When a fitter shuts a purge valve for pure argon, helium, nitrogen or oxygen, a thin metal dome is pressed onto this ring with up to 1.6 kN and must seal 17.2 bar. The ring stands in a 9.6 mm steel pocket over a 4.6 mm gas bore; from the pocket's floor, its steel edge is 2.5 mm high and can be folded in to 9.1 mm diameter from 2.1 mm up, while the middle of the dome moves from 3.3 mm (open) to 2.8 mm (shut) and can follow 0.3 mm further as the ring sets. No rubber, grease or thread may touch the gas, the range is −26 to 74 °C, and the yearly need is 1,000.

A bare metal dome needs something softer to seal on, yet the ring has to carry the full push of a hand. PCTFE is stiffer than the softer fluoroplastics and needs no grease. The ring is turned from rod with a light grip, so that it stays round.

Its height is 2.86 mm. At the dome's 2.8 mm shut position that gives 0.06 mm of squeeze. The face also stands 0.36 mm above the steel edge, which keeps the dome off the metal.

The face runs from the 4.6 mm bore to about 8.7 mm, inside a 0.2 mm edge radius: 1,600 N / 43 mm² = 37 MPa. That is high for this plastic, so the pocket hoops all but the top 0.36 mm.

The foot is 9.66 mm wide, a light press in the pocket. At 1.8 mm it slopes in to a 9.1 mm neck, and the folded steel edge holds it down there. A 0.3 mm chamfer below leads it in.

The model, in CadQuery:

```python
"""Valve seat."""

import cadquery as cq

BRANCH_BORE = 4.6
VALVE_LEDGE = 19
DOME_H = 0.8
VALVE_SHUT = 180
RING_D = 9.6
RING_NECK = 9.1
RING_Z = 16.5
RING_SQUEEZE = 0.06
VALVE_PITCH = 1
VALVE_STROKE = VALVE_PITCH * VALVE_SHUT / 360
RING_H = VALVE_LEDGE + DOME_H - VALVE_STROKE + RING_SQUEEZE - RING_Z
RING_SHOULDER = VALVE_LEDGE - 0.7 - RING_Z

d = RING_D + 0.06
seat = (
    cq.Workplane("XZ")
    .moveTo(BRANCH_BORE / 2, 0)
    .lineTo(d / 2 - 0.3, 0)
    .lineTo(d / 2, 0.3)
    .lineTo(d / 2, RING_SHOULDER)
    .lineTo(RING_NECK / 2, RING_SHOULDER + 0.3)
    .lineTo(RING_NECK / 2, RING_H - 0.2)
    .tangentArcPoint((RING_NECK / 2 - 0.2, RING_H), relative=False)
    .lineTo(BRANCH_BORE / 2, RING_H)
    .close()
    .revolve(360, (0, 0, 0), (0, 1, 0))
)

result = seat
```
